A laser sensor looks straight down on a 7.9 mm thick steel wedge to tell a carriage where to stop, and it needs a holder. Take the centre of the wedge's top as datum. The sensor is an M12 barrel that reaches 13 mm below its seat and must end 18 mm above the wedge. The holder bolts to an upright face 21.9 mm further along the table, which has two M5 threads 17.2 mm to the wall side, at 56 and 73 mm up. A rail's top lies 13 mm up and must be cleared, and the 1 mm laser spot has to be set onto the wedge's thickness. Hands may knock the holder with 50 N. Twenty a year are required.

The sensor's seat has to be 18 + 13 = 31 mm above the wedge. A small shelf at that height, bent up into a flange against the threaded face, is the shortest link. In 3.04 mm sheet its underside is 28 mm up, 15 mm clear of the rail.

The shelf has a slot, 12.5 mm wide, that lets the barrel move 1.5 mm each way across the table. That centres the spot on the 7.9 mm wedge, which a plain hole would leave to the welding of the carriage.

The shelf is 37 mm wide, because the screws lie 17.2 mm to one side of the sensor. A 50 N knock on its free edge, 36.8 mm from the threaded face, makes 1.84 N m. The lower screw hole is the weak place: 31.7 mm of width remains, and the stress is 38 MPa. S235 is laser-cut, bent and zinc-plated.

The model, in build123d:

```python
"""Sensor bracket.

Its origin lies on the sensor's axis at the shelf's underside, 27.96 above the wedge's top; x runs to the aisle, y along the table to the threaded face, z up.
"""

from build123d import *

SHEET_11 = 3.04
PLATE_8 = 7.94
CLEAR = {3: 3.4, 4: 4.5, 5: 5.5, 6: 6.6, 8: 9, 10: 11}  # ISO 273
AISLE_X = 691
AISLE_RAIL_W = 31.75
BLOCK_H = 20
BLOCK_Z = 752
WEDGE_H = 10
GUIDE_W = 76.2
PROBE_X = AISLE_X - AISLE_RAIL_W / 2 - PLATE_8 / 2  # over the middle of the wedge
PROBE_AHEAD, PROBE_GAP, PROBE_L, PROBE_SET, PROBE_SCREW_X, PROBE_SCREW_ZS = 60, 18, 13, 1.5, 654, (828, 845)  # the sensor runs 60 ahead of the middle of the block, GUIDE_W long, that has the threaded face
PROBE_Z = BLOCK_Z + BLOCK_H / 2 + WEDGE_H + PROBE_GAP + PROBE_L - SHEET_11
WAYS = {"+X": (0, 90, 0), "-X": (0, -90, 0), "+Y": (-90, 0, 0), "-Y": (90, 0, 0), "+Z": (0, 0, 0), "-Z": (180, 0, 0)}
DOWN = (Align.CENTER, Align.CENTER, Align.MAX)
RISING = (Align.CENTER, Align.MIN)


def at(x, y, z, way="+Z", sign=1):
    """A place whose own z points that way, or against it."""
    if sign < 0:
        way = ("-" if way[0] == "+" else "+") + way[1]
    return Location((x, y, z), WAYS[way])


def drilled(d, depth, places):
    with Locations(*places):
        Cylinder(d / 2, depth, align=DOWN, mode=Mode.SUBTRACT)


def block(length, width, height, place=(0, 0, 0), r=0, mode=Mode.ADD):
    with BuildSketch(Plane(place)) as outline:
        if r:
            RectangleRounded(length, width, r)
        else:
            Rectangle(length, width)
    extrude(outline.sketch, height, mode=mode)


def bend_radius(t):
    return round(1.3 * t * 2) / 2


def setback(t):
    return bend_radius(t) + t


def flange(plane, start, end, angle, t, length=0, wider=0, outline=None):
    """An edge flange on the sheet that lies on plane, left of start to end; a positive angle folds up. Gives the flange's plane, whose y runs away from the bend."""
    a, b, up = plane.from_local_coords(start), plane.from_local_coords(end), plane.z_dir
    along = (a - b).normalized()
    hinge = Axis(a + up * setback(t), along) if angle > 0 else Axis(a - up * bend_radius(t), -along)
    revolve(Face(Wire.make_polygon([a, b, b + up * t, a + up * t])), hinge, abs(angle))
    origin = hinge.position + ((a + b) / 2 - hinge.position).rotate(Axis((0, 0, 0), hinge.direction), abs(angle))
    folded = Plane(origin, x_dir=along, z_dir=up.rotate(Axis((0, 0, 0), hinge.direction), abs(angle)))
    with BuildSketch(folded) as flat:
        if outline:
            Polygon(*[tuple(folded.to_local_coords(Vector(p)))[:2] for p in outline], align=None)
        else:
            Rectangle((a - b).length + 2 * wider, length, align=RISING)
    extrude(flat.sketch, t, dir=folded.z_dir)
    return folded


t, heel, left, right = SHEET_11, PROBE_AHEAD - GUIDE_W / 2, PROBE_SCREW_X - PROBE_X - 8, 12
bend = heel - setback(t)
with BuildPart() as bracket:
    block(right - left, 2 * bend, t, ((left + right) / 2, 0, 0))
    fillet(bracket.edges().filter_by(Axis.Z).group_by(Axis.Y)[0], 4)
    flange(Plane.XY, (right, bend), (left, bend), 90, t, PROBE_SCREW_ZS[-1] - PROBE_Z)
    with BuildSketch():
        SlotCenterToCenter(2 * PROBE_SET, 12.5)
    extrude(amount=t, mode=Mode.SUBTRACT)
    drilled(CLEAR[5], t, [at(PROBE_SCREW_X - PROBE_X, heel, z - PROBE_Z, "+Y") for z in PROBE_SCREW_ZS])

result = bracket.part
```
